At a robot's elbow the forearm has to stand high above its link, so that the other arm can pass between them. Design the piece that fills the gap. z = 0 is the top of the bearing housing's Ø70 flange; the forearm's underside is at z = 35. The housing's Ø46 tube goes on up through the middle to z = 46.5. Six M4 screws on Ø61 come down from the forearm and end in threads below the flange. The link's lid lies 1 mm below z = 0 and does not turn with the elbow; the link ends in a round of Ø104, which should not be exceeded. The joint carries 35 N of arm with a moment of 12 N m, and 23 N m of drive torque. The wafer is 0.8 m from the elbow. High vacuum, up to 80 °C. 300 a year.

This is a plain thick ring, turned from 6061-T6 bar: 35 mm high, Ø94 outside, 46 inside, with six 4.5 mm holes right through. Aluminium keeps weight off the end of the link, and bare it suits vacuum.

Wide seats matter more than strength. The foot bears only on the flange's Ø70, where an error in parallelism of 0.01 mm tips the wafer by 0.01 x 800/70 = 0.114 mm. The forearm sits on the full Ø94 at the top, where the same error tips the wafer by 0.01 x 800/94 = 0.085 mm, and a narrower ring would tip it further. Ø94 stays 5 mm inside the link's round.

The bore centres the ring on the housing's tube, with a chamfer to lead it on. The screws clamp forearm, ring and flange in one stack, so friction carries the drive: at 2.5 kN each, 6 x 2,500 x 0.15 x 0.0305 = 69 N m, three times the peak.

The model, in build123d:

```python
"""Upper elbow spacer. Here z = 0 is the link's underside, 28 mm below the top of the housing's flange."""

import math
from build123d import *

LEAD_IN, EDGE = 0.5, 0.3  # chamfers of seats and spigots; of short or thin ones, and of edges that a hand meets
CLEAR = {2.5: 2.9, 3: 3.4, 4: 4.5, 5: 5.5, 6: 6.6, 8: 9}
UP = (0, 0, 1)
BELOW = (Align.CENTER, Align.CENTER, Align.MAX)


def polar(radius, angle, x=0, y=0):
    return x + radius * math.cos(math.radians(angle)), y + radius * math.sin(math.radians(angle))


def circle(diameter, count, start=0, x=0, y=0):
    """Points evenly spaced on a bolt circle."""
    return [polar(diameter / 2, start + 360 * k / count, x, y) for k in range(count)]


LINK_Z = (801, 821)
FOREARM_Z = (851, 893)
LINK_T = 27
HEEL_T = 9
SPACER_D, SPACER_GAP = 94, 1
ELBOW_TUBE_D = 46
ELBOW_BOLTS = circle(61, 6, 30)
SPACER_Z = LINK_T + SPACER_GAP


def spot(x, y, z, out=UP):
    """A place on a face, its Z axis pointing out of the metal."""
    return Location(Plane((x, y, z), z_dir=out))


def spots(points, z, out=UP):
    return [spot(x, y, z, out) for x, y in points]


def drill(at, diameter, depth):
    with Locations(*at):
        Cylinder(diameter / 2, depth, align=BELOW, mode=Mode.SUBTRACT)


def profile(*points):
    """Half the section of a turned piece, from diameters and heights; a third number chamfers that corner."""
    tips, line = [Vector(d / 2, 0, z) for d, z, *_ in points], []
    for point, before, tip, after in zip(points, tips[-1:] + tips, tips, tips[1:] + tips):
        line += [tip + (other - tip).normalized() * point[2] for other in (before, after)] if point[2:] else [tip]
    return Face(Wire.make_polygon(line))


k = 1

face = FOREARM_Z[k] - LINK_Z[k] - k * HEEL_T
with BuildPart() as part:
    revolve(profile((ELBOW_TUBE_D, SPACER_Z, LEAD_IN), (SPACER_D, SPACER_Z, 1), (SPACER_D, face, EDGE), (ELBOW_TUBE_D, face, EDGE)))
    drill(spots(ELBOW_BOLTS, face), CLEAR[4], face)

result = part.part
```
